A robot's lid is raised by an actuator and a spring strut side by side. Three equal supports on the deck hold their feet, one at each side and one between; 180 a year.

Origin: deck surface, below the actuator's pin; y runs rearward, x sideways from the support's right face.
- Both feet have 6.35 mm pins: the actuator's at height 57, the strut's at 16. The strut pushes or pulls.
- Safety: the actuator may push on its support but never pull the lid down. If the lid is held up, its pin must be free to rise 105 mm.
- A switch senses that rise: two M2 screws, 9.5 mm apart along y, centred at y = -6, height 42.
- The deck has M5 nuts at x = 17, y = -52 and -28.
- From y = -11 rearward a plastic floor covers the deck, 2.8 mm thick. The cargo box stands in front of y = -68.

The middle support carries up to 335 N downward. Damp.

The pin that may push but not pull asks for a slot, not a hole. It allows 108 mm of travel, 3 more than needed, and the actuator bears on its lower end. The strut pushes and pulls, so its pin gets a round hole below. Both are 6.65 mm wide, which lets the pins slide.

I cut the piece from 3.04 mm stainless 304 and bend it once: an upright 174 mm high on a 26 mm foot. Stainless needs no coating that the pin would rub off. Through the bend, 335 N × 4.6 mm would give about 23 MPa if the foot's 44 mm shared it evenly. But the pins stand 38 mm behind the foot's middle, so the bend's rear end takes 1 + 6 × 38 / 44 = 6.2 times that, about 140 MPa. The yield point of 304 is about 205 MPa, so it holds, with a factor of about 1.5.

The foot ends at y = -16, ahead of the plastic floor. Behind that the upright starts 8 mm up and passes over it. Toward the top its front edge slopes back, away from the cargo box.

Two 5.5 mm holes take the deck screws. The switch's M2 threads are in all three, so one part serves every place.

CAD program (build123d, mm):

```python
"""Actuator bracket. One of three. The actuator pushes on the bottom of their slots and can't pull the lid down; the hole below takes the pin of the lid's strut.

The solid stands on the deck at z = 0, but its y counts from the robot's middle: the actuator's pin, the brief's y = 0, is at y = 296."""

from build123d import *

UP = (Align.CENTER, Align.CENTER, Align.MIN)
SHEET = 3.04
CLEAR = {3: 3.4, 4: 4.5, 5: 5.5, 6: 6.6, 8: 8.4}
CHASSIS_TOP = 282
DECK_Z = CHASSIS_TOP + SHEET
FOOT_HOLE = 17
BRACKET_FOOT = 26
ACTUATOR_Y = 296
ACTUATOR_Z = 342
CLEVIS_Y = (236, 280)
CLEVIS_SCREWS = (244, 268)
CLEVIS_PIN_D, RELIEF, ANCHOR_Z = 6.35, 108, 301  # if the lid is held up, the actuator's foot rises in slots that are longer than its stroke
FOOT_SWITCH_AT, FOOT_SWITCH_SCREWS = (-6, -15), 9.5  # from the actuator's pin


def frame(origin, x_dir, z_dir):
    return Plane(origin, x_dir, z_dir).location


def bent(plane, outside, t=SHEET):
    """The section of a strip that bends to the left at each corner of its outside line; the inside radius is one thickness."""
    points = [Vector(*p) for p in outside]
    lefts = [(b - a).normalized().rotate(Axis.Z, 90) for a, b in zip(points, points[1:])]
    inside = [p + shift * t for p, shift in zip(points, [lefts[0], *[a + b for a, b in zip(lefts, lefts[1:])], lefts[-1]])]
    with BuildSketch(plane) as section:
        with BuildLine():
            for (here, *corners, end), radius in ((points, 2 * t), (inside, t)):
                for corner, before, after in zip(corners, lefts, lefts[1:]):
                    Line(here, corner + after * radius)
                    here = corner + before * radius
                    RadiusArc(corner + after * radius, here, -radius)
                Line(here, end)
            Line(points[0], inside[0])
            Line(points[-1], inside[-1])
        make_face()
    return section.sketch


CHEEK_HOLES = [(FOOT_HOLE, y) for y in CLEVIS_SCREWS]
FOOT_SWITCH_HOLES = [(way * FOOT_SWITCH_SCREWS / 2, 0) for way in (-1, 1)]
CHEEK_SWITCH = frame((0, ACTUATOR_Y + FOOT_SWITCH_AT[0], ACTUATOR_Z + FOOT_SWITCH_AT[1] - DECK_Z), (0, 1, 0), (1, 0, 0))

high, back, way = ACTUATOR_Z + RELIEF + 9 - DECK_Z, ACTUATOR_Y + 10, CLEVIS_PIN_D + 0.3
with BuildPart() as bracket:
    extrude(bent(Plane.XZ.offset(-CLEVIS_Y[0]), [(0, high), (0, 0), (BRACKET_FOOT, 0)]), back - CLEVIS_Y[0], dir=(0, 1, 0))
    with BuildSketch(Plane.YZ):
        Polygon((CLEVIS_Y[0], 0), (CLEVIS_Y[1], 0), (CLEVIS_Y[1], 8), (back, 8), (back, high - 4), (back - 4, high), (ACTUATOR_Y - 8, high), (ACTUATOR_Y - 14, high / 2), (CLEVIS_Y[0], 24), align=None)
        with Locations((ACTUATOR_Y, ACTUATOR_Z + RELIEF / 2 - DECK_Z)):
            SlotOverall(RELIEF + CLEVIS_PIN_D, way, rotation=90, mode=Mode.SUBTRACT)
        with Locations((ACTUATOR_Y, ANCHOR_Z - DECK_Z)):
            Circle(way / 2, mode=Mode.SUBTRACT)
    extrude(amount=BRACKET_FOOT, mode=Mode.INTERSECT)
    with Locations(*CHEEK_HOLES):
        Cylinder(CLEAR[5] / 2, SHEET, align=UP, mode=Mode.SUBTRACT)
    with Locations(*[CHEEK_SWITCH * Pos(x, y) for x, y in FOOT_SWITCH_HOLES]):
        Cylinder(1, SHEET, align=UP, mode=Mode.SUBTRACT)  # M2

result = bracket.part
```
